- Carries the drive from a motor's gear to a screw's gear inside a closed, greased case.
- Both neighbours are hardened-and-tempered steel spur gears: module 2, 30 teeth, 20 degrees. Their axes are 110 mm apart, and this gear's axis lies midway on the line between them.
- It turns on a fixed steel shoulder screw, 12 mm in diameter. The shoulder is 25 mm long, from the case's plate to the screw's head.
- Measured from that plate, the neighbours' teeth lie from 10.5 to 25.5 mm.
- Torque: 4.6 N m at 330 rpm on the motor's gear, both ways, in short runs.
- Number: 30 a year.

Half of 110 mm is a 55 mm centre distance, and with 60 mm gears that leaves a 50 mm pitch circle: 25 teeth of module 2.

The gear must also be its own bearing. Phosphor bronze runs on the steel screw without a bush and wears in against steel teeth. The blank is turned and the teeth are hobbed.

- Tooth force is 4.6 N m / 0.03 m = 153 N. Both meshes push the same way, so the screw carries 307 N.
- The bore runs the full length of 24.7 mm, so the pressure is only 1 MPa, at 0.25 m/s. That suits grease.
- The length leaves 0.3 mm of end play under the screw's head.
- A 26 mm hub, 10 mm long, brings the teeth into line with their neighbours. The teeth are 14.7 mm wide.
- The teeth are thinned by 0.15 mm for backlash, and the bore is chamfered at both ends.

CAD program (build123d, mm):

```python
"""Idler gear."""

import math
from build123d import *

GEAR_MODULE = 2
IDLER_GEAR_TEETH = 25
GEAR_FACE = 15
GEAR_L = 25
IDLER_GEAR_L = 24.7
BACKLASH = 0.15
Z = Vector(0, 0, 1)
CUT = Mode.SUBTRACT


def outline(*corners):
    """A sketch through corners (x, y) or (x, y, radius)."""
    with BuildSketch(mode=Mode.PRIVATE) as shape:
        Polygon(*[corner[:2] for corner in corners], align=None)
        for x, y, *radius in corners:
            if radius:
                fillet(shape.vertices().sort_by_distance((x, y, 0))[0], radius[0])
    return shape.sketch


def half_section(*corners):
    """The sketch of a turned piece through corners (diameter, z) or (diameter, z, chamfer)."""
    points, drawn = [Vector(corner[0] / 2, corner[1]) for corner in corners], []
    for k, (point, corner) in enumerate(zip(points, corners)):
        neighbours = points[k - 1], points[(k + 1) % len(points)]
        drawn += [point + (other - point).normalized() * corner[2] for other in neighbours] if len(corner) > 2 else [point]
    return Plane.XZ * outline(*[(point.X, point.Y) for point in drawn])


def slab(sketch, z0, z1, mode=Mode.ADD):
    extrude(Pos(0, 0, z0) * sketch, z1 - z0, dir=Z, mode=mode)


def gear_outline(teeth):
    """Involute teeth of 20 degrees, one of them on +x."""
    pitch = GEAR_MODULE * teeth / 2
    base, root, tip = pitch * math.cos(math.radians(20)), pitch - 1.25 * GEAR_MODULE, pitch + GEAR_MODULE
    involute = lambda r: math.tan(math.acos(min(base / r, 1))) - math.acos(min(base / r, 1))
    half = lambda r: math.degrees((math.pi * GEAR_MODULE / 2 - BACKLASH) / (2 * pitch) + involute(pitch) - involute(r))
    point = lambda r, k, side: Vector(r, 0).rotate(Axis.Z, k * 360 / teeth + side * half(r))
    with BuildSketch(mode=Mode.PRIVATE) as shape:
        with BuildLine():
            for k in range(teeth):
                for side in (-1, 1):
                    Line(point(root, k, side), point(base, k, side))
                    ThreePointArc(point(base, k, side), point(pitch, k, side), point(tip, k, side))
                ThreePointArc(point(tip, k, -1), point(tip, k, 0), point(tip, k, 1))
                ThreePointArc(point(root, k, 1), point(root, k + 0.5, 0), point(root, k + 1, -1))
        make_face()
    return shape.sketch


teeth = IDLER_GEAR_TEETH
bore = 12
length = IDLER_GEAR_L

with BuildPart() as gear:
    revolve(half_section((0, 0), (26, 0, 0.5), (26, length), (0, length)))
    slab(gear_outline(teeth), GEAR_L - GEAR_FACE, length)
    revolve(half_section((0, 0), (bore + 1, 0), (bore, 0.5), (bore, length - 0.5), (bore + 1, length), (0, length)), mode=CUT)

result = gear.part
```
